Two of these hold a small centrifugal pump below a plate, immersed in water, glycol or silicone oil at −10 to 150 °C. Taking the 4 mm plate's underside as zero, the tops of the pump's two lugs lie 142 mm lower, one on each side of the shaft and 36 mm from it. Plate and lugs have 4.5 mm holes for M4; the lugs are 11 mm wide, and screws can be reached from above the plate and from under the pump. With the liquid in and around it the pump counts as 0.25 kg, and its shaft turns at 3,300 rpm. The product needs 4,000 posts a year.

Stiffness decides the diameter, because the pump must not swing in time with its shaft at 55 Hz. The cautious case treats both posts as cantilevers from a rigid plate. At 8 mm diameter each gives 3EI/L³ = 41 N/mm, and the pair with 0.25 kg swings at about 90 Hz. Posts of 6 mm would come to 51 Hz, almost on the shaft's speed. An 8 mm end also stays within the lug's width.

Each post is turned from stainless 304 bar, passivated for the bath, and faced to 142 mm. Both ends have the same M4 thread, 9 mm deep, so either end can go up. The tapping hole runs three pitches deeper to give the tap room. Small 0.4 mm chamfers take off the edges and leave a flat ring to seat on plate and lug.

The part in build123d (millimetres):

```python
"""Pump post. Its lower end, on the pump's lug, is at z = 0; the plate's underside is at z = 142."""

from build123d import *

PITCH = {3: 0.5, 4: 0.7}
DECK_Z = 356
PIPE_PLATE_T = 4
PUMP_Z = 207
POST_D = 8
LUG_T = 3
POST_THREAD = 9
POST_L = DECK_Z - PIPE_PLATE_T - PUMP_Z - LUG_T
Z = Vector(0, 0, 1)


def at(point, way=Z, x_dir=None):
    """A place whose z points along way."""
    return Plane(origin=point, x_dir=x_dir, z_dir=way).location


def pins(plane, points, d, depth=None):
    """Cylinders on a plane, to cut holes with: to a depth, or right through."""
    with BuildPart() as cutters:
        with BuildSketch(plane), Locations(*points):
            Circle(d / 2)
        extrude(amount=depth or 600, both=not depth)
    return cutters.part


def tapped(plane, points, d, depth):
    """Blind threads along the plane's normal, with the drill's hole three pitches deeper."""
    return pins(plane, points, d, depth) + pins(plane, points, d - PITCH[d], depth + 3 * PITCH[d])


def turned(outline, bore=0):
    with BuildPart() as piece:
        with BuildSketch(Plane.XZ):
            Polygon((bore / 2, outline[0][1]), *outline, (bore / 2, outline[-1][1]), align=None)
        revolve()
    return piece.part


def bar(d, low, high, edge=0.4):
    """The outline of a round bar with chamfered ends."""
    return [(d / 2 - edge, low), (d / 2, low + edge), (d / 2, high - edge), (d / 2 - edge, high)]


d = POST_D
length = POST_L

with BuildPart() as post:
    add(turned(bar(d, 0, length)))
    for face in (Plane.XY, Plane(at((0, 0, length), -Z))):
        add(tapped(face, [(0, 0)], 4, POST_THREAD), mode=Mode.SUBTRACT)

result = post.part
```
